A motor goes into the robot's elbow through a round opening, and the opening needs a cover. Take the opening's axis and its milled face as datum. The opening is 114 mm across and the face around it 148. Six M5 threads, 12 deep, sit on a 131 mm circle, the first at 30°.

Outside, the housing curves round the cover and leaves a cylinder of 152 mm, but only 150 mm in the 3 mm next to the face. Straight behind the opening, nothing comes within 100 mm of the face. The cover carries no load, but it must keep coolant mist and chips out and survive a knock from a pallet. A fitter takes it off only to change the motor. We build 400 a year.

This is a sealing lid with no load beyond knocks. A round sand casting in A356 suits it: it matches the need for low weight on a moving arm, and its joint face can be cleaned up in one lathe cut.

The cover is 148 mm across and flush with its seat. It clears the housing by 1 mm in the 3 mm next to the seat, and by 2 mm above that. It stands 15 mm high. The middle is hollowed 8 mm deep, which leaves a 7 mm roof and a joint face about 20 mm wide, enough to hold the six screws and a sealing film.

Each M5 head sits in an 11 mm counterbore with 6 mm of metal under it. The outside is about 13 mm high there, so the 5 mm heads lie some 2 mm below the surface and a passing pallet can't catch them. The outer edges are rounded.

The model, in CadQuery:

```python
"""Elbow cover."""

import cadquery as cq

STOCK = 3  # on every machined face of a casting
CLEAR, SINK = 5.5, 11  # M5 clearance hole and counterbore
BULGE_R = 74
HATCH_R = 57
HATCH_SCREWS_R, HATCH_SCREWS_COUNT = 65.5, 6
HATCH_T = 6
ABOVE = 10  # counterbore depth over the screw seats

profile = (
    cq.Sketch()
    .polygon([
        (0, 8), (50, 8), (HATCH_R - 2, -STOCK), (BULGE_R, -STOCK),
        (BULGE_R - 0.6, 12), (54, 15), (0, 15), (0, 8),
    ])
    .vertices(cq.selectors.NearestToPointSelector((50, 8, 0))).fillet(4)
    .reset()
    .vertices(cq.selectors.NearestToPointSelector((BULGE_R - 0.6, 12, 0))).fillet(3)
    .reset()
    .vertices(cq.selectors.NearestToPointSelector((54, 15, 0))).fillet(6)
    .reset()
)

hatch_casting = (
    cq.Workplane("XZ")
    .placeSketch(profile)
    .revolve(360, (0, 0, 0), (0, 1, 0))
)

# the machined joint face
hatch = hatch_casting.cut(
    cq.Workplane("XY").circle(BULGE_R + 2).extrude(-(STOCK + 1))
)

result = (
    hatch
    .copyWorkplane(cq.Workplane("XY", origin=(0, 0, HATCH_T + ABOVE)))
    .polarArray(HATCH_SCREWS_R, 180 / HATCH_SCREWS_COUNT, 360, HATCH_SCREWS_COUNT)
    .cboreHole(CLEAR, SINK, ABOVE)
)
```
